This piece carries the bearings of a robot's turning neck. Heights are from the underside of a 6 mm mounting plate.

The plate has a 58.05 mm bore and four M4 threads at 39 mm radius, at 45 degrees to the motor's direction. Two 6808 bearings (40 × 52 × 7) sit at heights 2 to 9 and 100 to 107, where a gear hub and a shoulder on the 40 mm neck tube meet their inner rings. A plastic collar rests on top at 108, held by three M3 screws at 30 mm radius. A motor stands on the plate, its nearest side 48 mm from the axis.

Worst load is 100 N sideways, 350 mm up. The head turns slowly, 80 degrees each way. One per robot, 200 a year.

The two bearing seats must be in line, so I make one turned piece. A 48 mm bore between the 52 mm seats leaves a 2 mm shoulder for each outer ring. The seats are bored 0.01 mm under size to grip the rings.

With bearing centres 98 mm apart, the sideways load puts 100 × 344.5 / 98 = 350 N on the upper bearing.

The tube's outside is 68 mm. That is set by the collar's M3 threads, which then have 2.5 mm of metal both toward the seat and toward the outside. The threads are 8 mm deep. Bending stress at the flange is only about 1.5 MPa, so 6061 aluminium serves.

A 58 mm spigot centres the housing in the plate. The flange is 88 mm across and 6 thick: room for M4 heads beside the tube, and at least 4 mm clear of the motor.

CAD program (CadQuery, mm):

```python
"""Neck housing."""

import cadquery as cq

COLLAR_SCREW_R = 30
PLATE_T = 6
BEARING_Z = 2
SEAT_FIT = 0.01  # bearing seats M7


class Neck:
    outer, width = 52, 7  # bearing 6808
    length, tube, through, spigot, flange, screw_r = 108, 68, 48, 58, 88, 39


PITCH = {3: 0.5, 4: 0.7, 5: 0.8, 6: 1, 8: 1.25, 10: 1.5}
CLEAR = {3: 3.4, 4: 4.5, 5: 5.5, 6: 6.6, 8: 9, 10: 11}


def tapped(body, d, depth):
    """Blind threads, drilled three pitches deeper."""
    top = body.copyWorkplane(cq.Workplane("XY", origin=(0, 0, Neck.length)))
    return (
        top.polarArray(COLLAR_SCREW_R, 0, 360, 3).hole(d, depth)
        .polarArray(COLLAR_SCREW_R, 0, 360, 3).hole(round(d - PITCH[d], 1), depth + 3 * PITCH[d])
    )


def housing_outline(j):
    low, high, seat = BEARING_Z + j.width, j.length - 1 - j.width, (j.outer - SEAT_FIT) / 2
    return [(seat, 1), (j.spigot / 2, 1), (j.spigot / 2, PLATE_T), (j.flange / 2, PLATE_T), (j.flange / 2, PLATE_T + 6), (j.tube / 2, PLATE_T + 6),
            (j.tube / 2, j.length), (seat, j.length), (seat, high), (j.through / 2, high), (j.through / 2, low), (seat, low)]


COLLAR_THREAD = 8

housing = (
    cq.Workplane("XZ")
    .polyline(housing_outline(Neck)).close()
    .revolve(360, (0, 0, 0), (0, 1, 0))
    .faces("<Z or >Z").edges().chamfer(0.5)
    .edges(cq.selectors.RadiusNthSelector(-1)).chamfer(0.5)  # flange rim
)
housing = (
    housing.copyWorkplane(cq.Workplane("XY", origin=(0, 0, Neck.length)))
    .polarArray(Neck.screw_r, 45, 360, 4).hole(CLEAR[4])
)

result = tapped(housing, 3, COLLAR_THREAD)
```
